This plate carries the drive of an upright pinch roller at the end of a horizontal stand tube. Datum: the roller's axis, at the level of the tube's underside; X points away from the stand. The tube is 101.6 mm wide, its centre line lies at Y -55.5, and its underside ends at X -26.5. A right-angle gearmotor of 10.5 kg hangs below with its shaft up. Its flange is 10 mm thick, with four M8 x 20 screws on 70 (X) by 134 mm (Y), the pattern turned 15 degrees clockwise seen from above. The shaft has a 31 mm collar. A 44.5 mm square bearing column stands on top, round the shaft. The strap pulls the roller along X with up to 800 N, 199 mm above the datum. Twelve a year.

The roller stands beside and beyond the tube's end, so the plate laps under the tube and reaches out to it. It is S235, 12.7 mm thick, laser-cut to 245 x 207 mm and welded on.

It laps the tube by 148 mm and stands out 6 mm past its side, which leaves a ledge for the weld. Taken down to the middle of the plate's thickness, the strap's pull makes 800 N x 0.206 m = 165 Nm. If only the tube's width of plate takes that, the stress is about 60 MPa.

One of the four flange screws comes up right under the tube, where no nut could be reached. All four holes are therefore threaded M8. The screws have 10 mm left after the flange, so they end inside the plate and don't meet the tube. The 36 mm bore clears the shaft's collar by 2.5 mm all round.

CAD program (OpenSCAD, mm):

```openscad
// Nose plate. The origin lies on the tube's centre line, at X -5, Y -55.5 from the roller's axis; z = 0 is the plate's underside, and its top bears on the tube.

$fn = 96;

T13 = 12.7;
STAND_BOX = [101.6, 101.6, 3.175, 6];

// The four corners of a rectangle about (x, y).
function grid(dx, dy, x = 0, y = 0) =
    [for (i = [-1, 1], j = [-1, 1]) [x + i * dx / 2, y + j * dy / 2]];

SMALL_GEAR_HOLES = grid(70, 134);
STAND_HALF = STAND_BOX[0] / 2;
NIP_X = 5;
NIP_D = 112;
PINCH_TURN = 15;
NIP_SQUEEZE = 1;
NIP_Y = (NIP_D - NIP_SQUEEZE) / 2;

// Round holes, to be subtracted from a profile.
module holes(d, points) {
    for (p = points)
        translate(p)
            circle(d = d);
}

// A rectangle between limits, with rounded corners.
module span(x0, x1, y0, y1, radius) {
    offset(r = radius)
        translate([x0 + radius, y0 + radius])
            square([x1 - x0 - 2 * radius, y1 - y0 - 2 * radius]);
}

module plate() {
    linear_extrude(height = T13)
        difference() {
            span(-170, 75, -STAND_HALF - 6, 150, 10);
            translate([NIP_X, NIP_Y])
                rotate(-PINCH_TURN) {
                    holes(36, [[0, 0]]);
                    holes(8, SMALL_GEAR_HOLES);
                }
        }
}

plate();
```
